Customers bolt their tools to this part, the last turning piece of a welding robot's wrist. Its outer side is therefore fixed by ISO 9409-1-40-4-M6: Ø50 h8 spigot 6 mm high, Ø25 H7 recess, four M6 on Ø40, and a Ø6 H7 pin hole on the same circle.

Inside, it sits on a gear's output. That has an Ø42 rim, eight M3 threads on Ø36 and a Ø4 dowel 16 mm off the axis, which is midway between two threads and stands out 5 mm. A Ø7 hole through its middle would let grease out; an O-ring lies round it in the output's face. The spigot's end lies 29 mm ahead of the output's face.

A 50 × 62 × 5 lip seal stands 0 to 5 mm ahead of that face. The fixed housing ends at 6 mm. A 3 mm notch in its end marks the axis's zero, and the flange needs one to match: at zero, both are a quarter turn anticlockwise from the dowel, seen from the tool. Round the output, the heads of the gear's fixed screws end 3 mm behind its face.

Torque reaches 23 N·m. Tools are changed often, amid spatter and damp. We need 1,500 a year.

The standard faces must stay accurate through many tool changes and can't be painted, so I turn the flange from stainless 303, then drill and tap it.

Behind the spigot is a Ø66 rim, 16 mm thick. The M6 threads, 12 mm deep, run through the spigot into it. The rim starts 7 mm ahead of the gear, 1 mm clear of the housing. A Ø50 hub behind it is the seal's track. A 3 mm notch along the rim's edge, in line with the pin hole, meets the housing's at zero.

The hub's back is bored to Ø42, 2.5 mm deep, and centres on the gear's rim. The gear's dowel only clocks, so it stands in a slot that points at the axis. The middle is left solid, so that the O-ring round the gear's hole seals against it.

Eight M3 screws carry the torque by friction. At 3.5 kN each they hold 8 × 3,500 × 0.15 × 0.018 = 76 N·m, against 23. Their heads are sunk in Ø6 counterbores 15 mm deep, clear of any tool.

The part in CadQuery (millimetres):

```python
"""Tool flange. Z = 0 is the spigot's end and +Z points to the tool; the gear's output face lies at Z = -29."""

import cadquery as cq

WRIST_LENGTH = 236  # from the wrist's bending axis to the spigot's end
LEAD_IN = 0.5
SEAT_PLAY = 0.03
SLOT_PLAY = 1  # along the slot of a dowel that only clocks
PITCH = {3: 0.5, 4: 0.7, 5: 0.8, 6: 1, 8: 1.25, 10: 1.5, 12: 1.75, 16: 2}
CLEARANCE = {3: 3.4, 4: 4.5, 5: 5.5, 6: 6.6, 8: 9, 10: 11, 12: 13.5, 16: 18}
ZERO_NOTCH = 3
J6_GEAR_OUTPUT = 42
J6_OUTPUT_X = 207  # from the same axis to the gear's output face
J6_OUTPUT_SCREWS = (3, 8, 36)
J6_DOWEL = (4, 10)
J6_DOWEL_AT = (16, 0)
FLANGE, FLANGE_THICK, FLANGE_HUB, FLANGE_SPIGOT, FLANGE_RECESS, FLANGE_SCREWS, FLANGE_PIN = 66, 22, 50, (50, 6), (25, 7), (6, 4, 40), 6

FLANGE_PIN_AT = (0, FLANGE_SCREWS[2] / 2)
FLANGE_BACK, FLANGE_SCREW_SEAT = J6_OUTPUT_X - WRIST_LENGTH, -15

hub_end = FLANGE_BACK - 2.5
hub, rim, spigot = FLANGE_HUB / 2, FLANGE / 2, (FLANGE_SPIGOT[0] - SEAT_PLAY) / 2
gear_bore, recess = J6_GEAR_OUTPUT / 2, FLANGE_RECESS[0] / 2

# The turned piece
body = (
    cq.Workplane("XZ")
    .polyline(
        [
            (hub - LEAD_IN, hub_end),
            (hub, hub_end + LEAD_IN),
            (hub, -FLANGE_THICK),
            (rim, -FLANGE_THICK),
            (rim, -FLANGE_SPIGOT[1]),
            (spigot, -FLANGE_SPIGOT[1]),
            (spigot, -LEAD_IN),
            (spigot - LEAD_IN, 0),
            (recess + LEAD_IN, 0),
            (recess, -LEAD_IN),
            (recess, -FLANGE_RECESS[1]),
            (0, -FLANGE_RECESS[1]),
            (0, FLANGE_BACK),
            (gear_bore, FLANGE_BACK),
            (gear_bore, hub_end + LEAD_IN),
            (gear_bore + LEAD_IN, hub_end),
        ]
    )
    .close()
    .revolve(360, (0, 0, 0), (0, 1, 0))
)

# Counterbores and screw holes
body = (
    body.faces(">Z")
    .workplane(origin=(0, 0, 0))
    .polarArray(J6_OUTPUT_SCREWS[2] / 2, 22.5, 360, J6_OUTPUT_SCREWS[1])
    .cboreHole(CLEARANCE[J6_OUTPUT_SCREWS[0]], 6, -FLANGE_SCREW_SEAT)
)

# Tool threads, with the tap drill two pitches deeper
thread, pitch = FLANGE_SCREWS[0], PITCH[FLANGE_SCREWS[0]]
body = (
    body.faces(">Z")
    .workplane(origin=(0, 0, 0))
    .polarArray(FLANGE_SCREWS[2] / 2, 45, 360, FLANGE_SCREWS[1])
    .cboreHole(thread - pitch, thread, 12, 12 + 2 * pitch)
)

# Dowel hole
body = body.faces(">Z").workplane(origin=(0, 0, 0)).pushPoints([FLANGE_PIN_AT]).hole(FLANGE_PIN, 8)

# Zero notch
notch = (
    cq.Workplane("XY", origin=(0, FLANGE / 2, -FLANGE_THICK - 0.5))
    .circle(ZERO_NOTCH / 2)
    .extrude(FLANGE_THICK + 0.5 - FLANGE_SPIGOT[1])
)

# Slot for the gear's dowel, which points toward the flange's axis
dowel_slot = (
    cq.Workplane("XY", origin=(*J6_DOWEL_AT, FLANGE_BACK))
    .slot2D(J6_DOWEL[0] + SLOT_PLAY, J6_DOWEL[0] + SEAT_PLAY)
    .extrude(J6_DOWEL[1] / 2 + 1)
)

result = body.cut(notch).cut(dowel_slot)
```
